A single-board computer and a small camera sit on a base plate that hangs upright below a gallery screen. They need a cover. The datum is the middle of the base's front face: x sideways, y up, z off the base.

- The base is 74 × 100 mm. Screws come through it at x -31.5, y ±44.5, and reach 10 mm in. A lip at the +x edge, 2 mm high, has its outer face at x 34.7 and is 95.4 mm long.
- The parts reach 27 mm off the base, with a flat camera lead looping above them to about z 30.
- The camera looks toward -x from y -11.5, z 17.5. Its lens ends at x -34.8, and it sees 37° off its axis.
- A straight video plug enters from -x at y 16.5, z 7.
- Other leads leave at the bottom, and one thin one at the top.
- Heat: 7 W.
- Four a year.

Four covers with openings on three sides suit a filament print. PETG stands the warmth of 7 W. The cover prints face down, so the leads' openings end at the free edge and need no support.

It is a 74 × 100 × 33 mm shell with 2 mm walls, which leaves 31 mm inside for the camera's lead. Two corner posts, joined to the side wall, take the screws in 2.5 mm pilots. In a solid post the 2.9 mm tapping screws would hardly start, and could split the print. They reach 10 mm in, so each pilot runs 12 mm deep from the free edge, at x -31.5, y ±44.5, and leaves 2 mm past the screw's tip. The opposite wall drops over the base's lip with 0.3 mm of play, so two screws are enough.

The bottom opening is 40 × 26 mm and the top one 20 × 14 mm. They pass the leads, and warm air rises from one to the other. A 15 × 13 mm notch clears the video plug.

The camera's window is 8 mm across. Its outer rim lies 2.2 mm in front of the lens, so a ray from the middle at 37° passes 1.7 mm off the axis, inside the 4 mm radius.

The model, in build123d:

```python
"""Computer cover."""

import math
from collections import defaultdict
from build123d import *

T = 50                      # planed pine, square
HALF = T / 2
SHEET = 5
ROOT2 = math.sqrt(2)
TOWER_H = 2400
POST_R = 550                # axis to a post's centre, along the diagonal
LOW_POST, HIGH_POST = TOWER_H - 2 * T, TOWER_H - T
RAIL_R = 400                # centre lines
LOWER_RAIL_Z, UPPER_RAIL_Z = 75, 405
TIE_R = 263
KNEE_LEAN, KNEE_RISE = 26.5, 435
POST_EYE_Z = 1620
EYE_R, EYE_WIRE, EYE_STAND, EYE_THREAD = 18, 4.2, 33, 25
PORTAL_R, PORTAL_S, PORTAL_H = 775, 125, 1095
PORTAL_OUT = PORTAL_R + HALF
PORTAL_GAP = 2 * PORTAL_S - T
MOTOR_POST_R, MOTOR_POST_H = 1295, 1318
MOTOR_POST_IN, MOTOR_POST_OUT = MOTOR_POST_R - HALF, MOTOR_POST_R + HALF
BASE_OUT, BASE_IN = 1670, 1240
BASE_LEFT, BASE_RIGHT = -180, 440
SHORT_STUB, LONG_STUB = 200, 210
SCREEN_POST_H = 1860
BACK_BRACE_LEAN, BACK_BRACE_RISE = 26, 553
SIDE_BRACE_LEAN, SIDE_BRACE_RISE = 25, 525
ANGLE_T = 3
ANGLE_LEG = 20
ANGLE_END = 8
ANGLE_HOLE = ANGLE_LEG - ANGLE_END
PCB = 1.6
LOW_STANDOFF = 10
PC_W = 74
PC_H = 100
PC_DEEP = 36
PC_BASE = 3
PC_WALL = 2
HDMI_Y, HDMI_NOTCH = 16.5, (15, 13)                                   # the cover clears a straight micro-HDMI plug
CAMERA_AT = (-28.8, -11.5, 20.5)
CAMERA_WINDOW = 8
PC_SCREWS = [(-31.5, -44.5), (-31.5, 44.5)]
LEAD_CLIP_T = 6
LEAD_CLIP_SCREW = 13
CARRIER_Z, CARRIER_D, CARRIER_HOLE, STEER_R = 1450, 72, 4, 30
HOOK_ANGLES = (-45, 22.5, 0)                                    # degrees round the carrier to each cord's hole
PEN_BOARD_HOLES = [(0, -9.5), (0, 9.5)]
PEN_BOARD_Z = CARRIER_Z - SHEET / 2 - LOW_STANDOFF
RING_R, RING_WIRE, CERAMIC_R, CERAMIC_WIRE = 8, 1.6, 6.5, 3
ROCK_Z = LOW_POST - EYE_STAND - EYE_R                           # the crown eye's wire, on which the ring rocks
RING_Z = ROCK_Z + (EYE_WIRE + RING_WIRE) / 2 + 0.1 - RING_R
CERAMIC_Z = RING_Z - RING_R + (RING_WIRE + CERAMIC_WIRE) / 2 + 0.1 - CERAMIC_R
CORD_D = 0.6
SCREWS = {
    "Frame screw": ("WOOD 5x90", 5, 90, 5.5, 3.2, 10.4),
    "Mitre screw": ("WOOD 4x40", 4, 40, 4.5, 2.8, 8.4),
    "Plate screw": ("TAPPING 3.5x19", 3.5, 19, 4, 2.6, 0),
    "Head screw": ("TAPPING 3.5x32", 3.5, 32, 4, 2.4, 0),
    "Box screw": ("TAPPING 2.9x13", 2.9, 13, 3.6, 2.5, 0),
    "Computer screw": ("TAPPING 2.2x6.5", 2.2, 6.5, 2.7, 1.9, 0),
    "Supply screw": ("ISO7380 M3x6", 3, 6, 3.6, 0, 0),
    "Pen screw": ("ISO7380 M3x6", 3, 6, 3.6, 0, 0),
    "Short screw": ("ISO7380 M3x8", 3, 8, 3.6, 0, 0),
    "Bracket screw": ("ISO7380 M3x10", 3, 10, 3.6, 0, 0),
    "Long screw": ("ISO7380 M3x12", 3, 12, 3.6, 0, 0),
    "Ladder screw": ("ISO7380 M3x16", 3, 16, 3.6, 0, 0),
    "Bezel screw": ("ISO7380 M3x20", 3, 20, 3.6, 0, 0),
    "Pulley screw": ("ISO7380 M3x20", 3, 20, 3.6, 0, 0),
    "Tie screw": ("ISO4762 M3x45", 3, 45, 3.2, 0, 0),
}
SCREW_PAIR, MITRE_PAIR, MITRE_GRIP = 10, 12, 14     # off a bar's centre line; wood under a mitre screw's head
BRACE_SCREWS = (100, 40)                            # from a brace's tip, and from its toe
PILOT_OVER = 2                                      # past a screw's tip
OUT, SIDE, UP = Vector(1, 0, 0), Vector(0, 1, 0), Vector(0, 0, 1)
ON = (Align.CENTER, Align.CENTER, Align.MIN)


def sin(degrees):
    return math.sin(math.radians(degrees))


def cos(degrees):
    return math.cos(math.radians(degrees))


def tan(degrees):
    return math.tan(math.radians(degrees))


PLACES = defaultdict(list)      # piece: the places of its copies
WHERE = {}                      # copy: its place
HOLES = defaultdict(dict)       # piece: its screw holes, in its own coordinates
JOINS, ORDER = [], []


def placed(origin, x, z):
    return Plane(origin=origin, x_dir=x, z_dir=z).location


def point_in(place, point):
    return (place * Pos(point)).position


def way_in(place, way):
    return point_in(place, way) - place.position


def listed(vector):
    return [round(v, 4) for v in vector]


def piece_of(copy):
    return copy.rpartition("-")[0]


class Bench:
    """Puts copies and screws in one frame, and notes the steps and the holes that they need."""

    def __init__(self, frame, steps=ORDER):
        self.frame, self.steps = frame, steps

    def at(self, place):
        return Bench(self.frame * place, self.steps)

    def aside(self, place=Location()):
        return Bench(self.frame * place, [])

    def copy(self, piece, place=Location()):
        PLACES[piece].append(self.frame * place)
        name = f"{piece}-{len(PLACES[piece])}"
        WHERE[name] = PLACES[piece][-1]
        return name

    def step(self, copies, way, travel):
        self.steps.append({"put": list(copies), "from": listed(way_in(self.frame, way)), "travel": travel})

    def put(self, piece, place=Location(), way=UP, travel=60):
        name = self.copy(piece, place)
        self.step([name], way, travel)
        return name

    def put_group(self, name, group, way, travel):
        self.steps.append({"group": name, "steps": group.steps})
        self.step(["@" + name], way, travel)

    def hole(self, copy, at, way, d, depth, **more):
        own = WHERE[copy].inverse() * self.frame
        at, way = listed(point_in(own, at)), listed(way_in(own, way))
        if "through" in more and "countersink" not in more and way[2] < -0.99:
            at, way = [at[0], at[1], round(at[2] - depth, 4)], [0, 0, 1]
        key = tuple(round(v, 1) + 0 for v in at + way)
        HOLES[piece_of(copy)][key] = {"at": at, "along": way, "d": d, "depth": depth, **more}

    def screw(self, kind, heads, way, through, into, pilot=None, nut=None):
        """through: (copy, thickness) for each piece under the head; None for one that has its opening."""
        _, d, length, clear, usual_pilot, sink = SCREWS[kind]
        names, nuts = [], []
        for head in map(Vector, heads):
            grip = 0
            for copy, thickness in through:
                if copy:
                    self.hole(copy, head + way * grip, way, clear, thickness, through=True, **({"countersink": sink} if sink else {}))
                grip += thickness
            if into:
                self.hole(into, head + way * grip, way, pilot or usual_pilot, length - grip + PILOT_OVER)
            if nut:
                nuts.append(self.copy(nut, Plane(origin=head + way * grip, z_dir=way).location))
            names.append(self.copy(kind, Plane(origin=head, z_dir=-way).location))
        self.step(names, -way, length + 2)
        if nut:
            self.step(nuts, way, length)

    def butt(self, face, way, bar, end, lean=1):
        """Two screws on a diagonal, through one bar into the end of another."""
        a, b = (v for v in (OUT, SIDE, UP) if abs(v.dot(way)) < 0.5)
        self.screw("Frame screw", [Vector(face) + (a + b * lean) * i * SCREW_PAIR for i in (-1, 1)], way, [(bar, T)], end)

    def pan(self, heads, way, sheet, timber, thick=SHEET):
        self.screw("Plate screw", heads, way, [(sheet, thick)], timber)

    def eye(self, at, way, plane, timber):
        self.hole(timber, Vector(at), -way, 2.6, EYE_THREAD + PILOT_OVER)
        return self.put("Screw eye", placed(at, plane, way), way, EYE_THREAD + 5)

    def clip(self, at, toward_screw, up, timber):
        self.put("Lead clip", placed(at, toward_screw, up), up, 15)
        self.pan([Vector(at) + toward_screw * LEAD_CLIP_SCREW + up * LEAD_CLIP_T], -up, None, timber, LEAD_CLIP_T)

    def angle(self, piece, corner, foot, up):
        return self.put(piece, placed(corner, foot, up), (foot + up).normalized(), 15)

    def angle_to_wood(self, corner, foot, up, timber):
        self.screw("Plate screw", [Vector(corner) + foot * ANGLE_HOLE + up * ANGLE_T], -up, [(None, ANGLE_T)], timber)

    def angle_to_sheet(self, corner, leg, away, sheets, height=ANGLE_HOLE, thick=SHEET):
        grip = thick * len(sheets)
        self.screw("Bracket screw" if grip == SHEET else "Ladder screw", [Vector(corner) + leg * height - away * grip], away, [(s, thick) for s in sheets], None)


def join(how, copy, *others):
    JOINS.extend([copy, other, how] for other in others)


def brace_length(lean, rise):
    """Along a brace's centre line, from its foot to the face of the post."""
    return rise / cos(lean) - HALF * tan(lean) - HALF / tan(lean)


def brace_place(post_face, toward, up, lean, rise):
    """post_face: where the post's face meets the plane that the brace stands on."""
    foot = Vector(post_face) - toward * brace_length(lean, rise) * sin(lean)
    return placed(foot, toward * cos(lean) - up * sin(lean), toward * sin(lean) + up * cos(lean))


def brace_screws(bench, brace, post_face, toward, up, lean, rise, post, bar=None):
    post_face = Vector(post_face)
    bench.screw("Frame screw", [post_face + toward * T + up * (rise - BRACE_SCREWS[0])], -toward, [(post, T)], brace)
    if bar:
        bench.screw("Frame screw", [post_face - toward * (rise * tan(lean) - BRACE_SCREWS[1]) - up * T], up, [(bar, T)], brace)


def mitre_half(centre):
    """Half the centre line of a bar that is mitred between two diagonal timbers."""
    return centre - HALF * ROOT2


STATIONS = [Rot(0, 0, 90 * k - 90) for k in range(4)]       # front, right, rear, left
CORNERS = [Rot(0, 0, 90 * k - 135) for k in range(4)]       # corner k lies on the -s side of station k


def lay_tower():
    sides, diagonals = [Bench(f) for f in STATIONS], [Bench(f) for f in CORNERS]
    tops = [HIGH_POST, LOW_POST] * 2
    posts = [b.put("High post" if top == HIGH_POST else "Low post", Pos(POST_R, 0, 0)) for b, top in zip(diagonals, tops)]

    def mitred(k, piece, centre, z, heights, ends):
        bar = sides[k].put(piece, placed((centre, 0, z), OUT, SIDE), OUT, 80)
        for i, end in zip((-1, 1), ends):
            s = i * (mitre_half(centre) + HALF - MITRE_GRIP)
            sides[k].screw("Mitre screw", [(centre + HALF, s, z + h) for h in heights], -OUT, [(bar, MITRE_GRIP)], end)
        return bar

    rails = [[mitred(k, piece, RAIL_R, z, (-MITRE_PAIR, MITRE_PAIR), (posts[k], posts[(k + 1) % 4])) for k in range(4)]
             for piece, z in (("Lower rail", LOWER_RAIL_Z), ("Upper rail", UPPER_RAIL_Z))]
    beams, knees = {}, {}
    for first, beam, knee in ((1, "Lower beam", "Low knee brace"), (0, "Upper beam", "High knee brace")):
        top = tops[first]
        beams[first] = beams[first + 2] = diagonals[first].put(beam, placed((0, 0, top + HALF), UP, OUT))
        for k in (first, first + 2):
            diagonals[k].butt((POST_R, 0, top + T), -UP, beams[k], posts[k])
            root = ((POST_R - HALF, 0, top), OUT, -UP, KNEE_LEAN, KNEE_RISE)
            knees[k] = diagonals[k].put(knee, brace_place(*root), SIDE, 70)
            brace_screws(diagonals[k], knees[k], *root, posts[k], beams[k])
    diagonals[0].butt((0, 0, TOWER_H), -UP, beams[0], beams[1])
    seats = [knees[0], beams[1], knees[2], beams[3]]
    ties = [mitred(k, "Crown tie", TIE_R, LOW_POST + HALF, (0,), (seats[k], seats[(k + 1) % 4])) for k in range(4)]
    diagonals[0].eye((0, 0, LOW_POST), -UP, OUT, beams[1])
    for k in range(4):
        diagonals[k].eye((POST_R - HALF, 0, POST_EYE_Z), -OUT, SIDE, posts[k])
        sides[k].eye((RAIL_R, 0, UPPER_RAIL_Z + HALF), UP, OUT, rails[1][k])
    return rails[0], ties


RAIL_BEND = Vector(RAIL_R, 0, UPPER_RAIL_Z + HALF + EYE_STAND + EYE_R - (EYE_WIRE + CORD_D) / 2)
POST_BEND = Vector(1, -1, 0).normalized() * (POST_R - HALF - EYE_STAND) + Vector(0, EYE_R - (EYE_WIRE + CORD_D) / 2, POST_EYE_Z)
CROWN_BEND = UP * (CERAMIC_Z - CERAMIC_R + (CERAMIC_WIRE + CORD_D) / 2)
BENDS = [POST_BEND, CROWN_BEND, RAIL_BEND]
HOOK_R = (STEER_R + CARRIER_HOLE / 2 + CARRIER_D / 2) / 2
HOOKS = [Vector(HOOK_R * cos(a), HOOK_R * sin(a), CARRIER_Z) for a in HOOK_ANGLES]
SPRING_WAYS = [(bend - hook).normalized() for bend, hook in zip(BENDS, HOOKS)]


def lay_carrier():
    b, between_stations = Bench(Location()), Vector(-1, 0.6, 0).normalized()
    ceramic = b.put("Cord ring", CORNERS[0] * Pos(0, 0, CERAMIC_Z) * Rot(90, 0, 0), -UP, 30)
    ring = b.copy("Crown ring", CORNERS[0] * Pos(0, 0, RING_Z) * Rot(0, 90, 0))
    ORDER.append({"put": [ring], "in_place": "opened"})
    join("linked", ring, ceramic)
    g = b.aside(Rot(0, 0, 45))
    disc = g.put("Carrier disc", Rot(0, 0, -45) * Pos(0, 0, CARRIER_Z - SHEET / 2))
    first = {piece: len(places) for piece, places in PLACES.items()}
    g.step([g.copy("Low standoff", Pos(x, y, PEN_BOARD_Z)) for x, y in PEN_BOARD_HOLES], -UP, 20)
    g.screw("Bracket screw", [(x, y, CARRIER_Z + SHEET / 2) for x, y in PEN_BOARD_HOLES], -UP, [(disc, SHEET)], None)
    pen = g.aside(Pos(0, 0, PEN_BOARD_Z) * Rot(180, 0, 0))
    board = pen.put("Pen board")
    join("solder", pen.put("Pen LED", Pos(0, 0, PCB), UP, 10), board)
    g.put_group("pen", pen, -UP, 20)
    g.screw("Pen screw", [(x, y, PEN_BOARD_Z - PCB) for x, y in PEN_BOARD_HOLES], UP, [], None)
    b.put_group("carrier", g, between_stations, 100)
    springs = [b.copy("Cord spring", frame * placed(hook, UP.cross(way), way)) for frame in STATIONS for hook, way in zip(HOOKS, SPRING_WAYS)]
    ORDER.append({"put": springs, "in_place": "opened"})
    join("linked", disc, *springs)
    return [ring, ceramic], [disc, *(f"{piece}-{n + 1}" for piece, places in PLACES.items() for n in range(first.get(piece, 0), len(places)))]


BENCHES = [Bench(frame) for frame in STATIONS]
RAILS, TIES = lay_tower()
RING_BODY, CARRIER_BODY = lay_carrier()

# The screws that come through the base give the cover's posts their pilots.
bench = Bench(Location())
base, cover = bench.put("Computer base"), bench.put("Computer cover", Pos(0, 0, PC_BASE))
bench.screw("Box screw", [(x, y, 0) for x, y in PC_SCREWS], UP, [(base, PC_BASE)], cover)


def screw_holes(piece):
    """Clearance holes, countersinks and pilots for the screws that the layout gives this piece."""
    for hole in HOLES[piece].values():
        d, over = hole["d"], hole["d"] * hole.get("through", 0)
        with Locations(Plane(origin=hole["at"], z_dir=hole["along"])):
            with Locations((0, 0, -d)):
                Cylinder(d / 2, d + hole["depth"] + over, align=ON, mode=Mode.SUBTRACT)
            if sink := hole.get("countersink"):
                Cone(sink / 2, d / 2, (sink - d) / 2, align=ON, mode=Mode.SUBTRACT)


def brace_cuts(lean, rise):
    return 0, brace_length(lean, rise), lean, lean - 90


def mitre_cuts(centre):
    return -mitre_half(centre), mitre_half(centre), -45, 45


BARS = {
    "Low post": (0, LOW_POST, 0, 0),
    "High post": (0, HIGH_POST, 0, 0),
    "Lower rail": mitre_cuts(RAIL_R),
    "Upper rail": mitre_cuts(RAIL_R),
    "Lower beam": (-POST_R - HALF, POST_R + HALF, 0, 0),
    "Upper beam": (-POST_R - HALF, POST_R + HALF, 0, 0),
    "Low knee brace": brace_cuts(KNEE_LEAN, KNEE_RISE),
    "High knee brace": brace_cuts(KNEE_LEAN, KNEE_RISE),
    "Crown tie": mitre_cuts(TIE_R),
    "Portal foot": (-PORTAL_GAP / 2, PORTAL_GAP / 2, 0, 0),
    "Portal crosspiece": (-PORTAL_GAP / 2, PORTAL_GAP / 2, 0, 0),
    "Left upright": (0, PORTAL_H, 0, 0),
    "Right upright": (0, PORTAL_H, 0, 0),
    "Floor beam": (0, MOTOR_POST_IN - PORTAL_OUT, 0, 0),
    "Motor post": (0, MOTOR_POST_H, 0, 0),
    "Back bar": (0, BASE_RIGHT - BASE_LEFT, 0, 0),
    "Short side bar": (0, BASE_OUT - MOTOR_POST_OUT - 2 * T, 0, 0),
    "Long side bar": (0, BASE_OUT - T - BASE_IN, 0, 0),
    "Short stub": (0, SHORT_STUB, 0, 0),
    "Long stub": (0, LONG_STUB, 0, 0),
    "Screen post": (0, SCREEN_POST_H - T, 0, 0),
    "Back brace": brace_cuts(BACK_BRACE_LEAN, BACK_BRACE_RISE),
    "Side brace": brace_cuts(SIDE_BRACE_LEAN, SIDE_BRACE_RISE),
}


def bar_outline(piece):
    z0, z1, start, end = BARS[piece]
    return [(-HALF, z0 - HALF * tan(start)), (HALF, z0 + HALF * tan(start)), (HALF, z1 + HALF * tan(end)), (-HALF, z1 - HALF * tan(end))]


def timber(piece, outline=None):
    with BuildPart() as part:
        with BuildSketch(Plane.XZ):
            Polygon(*(outline or bar_outline(piece)), align=None)
        extrude(amount=HALF, both=True)
        screw_holes(piece)
    return part.part


def copies(piece, shape):
    return [shape.moved(place) for place in PLACES[piece]]


depth = PC_DEEP - PC_BASE
with BuildPart() as part:
    Box(PC_W, PC_H, depth, align=ON)
    Box(PC_W - 2 * PC_WALL, PC_H - 2 * PC_WALL, depth - PC_WALL, align=ON, mode=Mode.SUBTRACT)
    with Locations(PC_SCREWS):
        Box(6.6, 7.4, depth - PC_WALL, align=ON)
        with Locations((-2, 0)):
            Box(4, 7.4, depth - PC_WALL, align=ON)
    for i, width, height in ((-1, 40, 26), (1, 20, 14)):        # leads and air
        with Locations((0, i * PC_H / 2, 0)):
            Box(width, 4 * PC_WALL, height, align=ON, mode=Mode.SUBTRACT)
    with Locations((-PC_W / 2, HDMI_Y, 0)):
        Box(4 * PC_WALL, *HDMI_NOTCH, align=ON, mode=Mode.SUBTRACT)
    with Locations(Plane(origin=(-PC_W / 2, CAMERA_AT[1], CAMERA_AT[2] - PC_BASE), z_dir=-OUT)):
        Hole(CAMERA_WINDOW / 2, PC_WALL)
    screw_holes("Computer cover")

result = part.part
```
